A zoom knob at either side of a microscope's head turns this shaft, which drives the zoom through a gear. Positions are from its middle. It runs in two 6 mm bushes whose inner ends are 38.3 mm out. Knobs with 6 mm bores, 15 mm deep, start at 54.3 mm and are held by M3 set screws at 60.3 mm. At the left a 7 mm wide stop collar lies against the bush; its M3 screw points 189.7 degrees round from the knobs' screws, anticlockwise seen from the left. At the right a DIN 6799 size 5 clip lies against the other bush. The gear, near the middle, is shifted along the shaft to set its mesh. A hand can turn either knob against the stop with 1 N·m. Make 3,000 a year.

A straight bar with a groove and three flats is enough, so nothing larger than 6 mm has to pass the bushes. Stainless 303 turns freely and needs no plating that would upset the fit; the diameter is 5.96 mm.

The shaft is 134.6 mm long and ends 13 mm inside each knob. The clip's groove is 5 mm across, and with the collar it leaves 0.05 mm of play at the left bush and 0.1 mm at the right one, where the 0.7 mm clip can also shift in its 0.75 mm groove. It is also the weakest round section between the right knob and the stop: 16 x 1000 / (π x 5³) = 41 MPa at 1 N·m, which is low.

Flats 6 mm long and 2.5 mm from the axis take the points of both knob screws and the collar's screw. They key the parts at the right angle, and burrs from the points stay below the round surface. The gear gets no flat, since its place is set at assembly.

The part in FreeCAD (millimetres):

```python
"""Cross shaft. Its origin is in its middle; z points to the left, y toward the knobs' screws."""

from math import log
import FreeCAD as App
import Part
from FreeCAD import Vector

SIDES = (1, -1)  # left, right
PLAY = 0.04
WAVE_T = 0.5
ZOOM_SHAFT = 6
ZOOM_SWEEP = 300
INDEX_X = 44.3
INDEX_L = 9.5
INDEX_DEPTH = 6
SET_Z = 6
DIAL_X = INDEX_X + INDEX_L + WAVE_T
SHAFT_SEAT = INDEX_X - INDEX_DEPTH - 0.05
STOP_COLLAR_L = 7
STOP_Z = SHAFT_SEAT - STOP_COLLAR_L / 2
ZOOM = (0.75, 3.6)
POSE = 2.5


def zoom_angle(power):
    return ZOOM_SWEEP * log(power / POSE) / log(ZOOM[1] / ZOOM[0])


SHAFT_END, SHAFT_FLAT, SHAFT_GROOVE = DIAL_X + 13, 2.5, (-SHAFT_SEAT, 0.75 - SHAFT_SEAT)  # for a DIN 6799 clip
STOP_TURN = App.Rotation(Vector(0, 0, 1), 270 + zoom_angle(ZOOM[1]) - ZOOM_SWEEP / 2)

shaft = Part.makeCylinder((ZOOM_SHAFT - PLAY) / 2, 2 * SHAFT_END, Vector(0, 0, -SHAFT_END))
shaft = shaft.makeChamfer(0.5, [e for e in shaft.Edges if isinstance(e.Curve, Part.Circle)])

groove_start = Vector(0, 0, SHAFT_GROOVE[0])
groove_width = SHAFT_GROOVE[1] - SHAFT_GROOVE[0]
groove = Part.makeCylinder(7 / 2, groove_width, groove_start).cut(
    Part.makeCylinder(5 / 2, groove_width, groove_start)
)
shaft = shaft.cut(groove)

flat = Part.makeBox(8, 2, 6, Vector(-4, SHAFT_FLAT, -3))
places = [App.Placement(Vector(0, 0, s * (DIAL_X + SET_Z)), App.Rotation()) for s in SIDES]
places.append(App.Placement(Vector(0, 0, STOP_Z), STOP_TURN))
for place in places:
    shaft = shaft.cut(flat.transformed(place.toMatrix()))

result = shaft
Part.show(result)
```
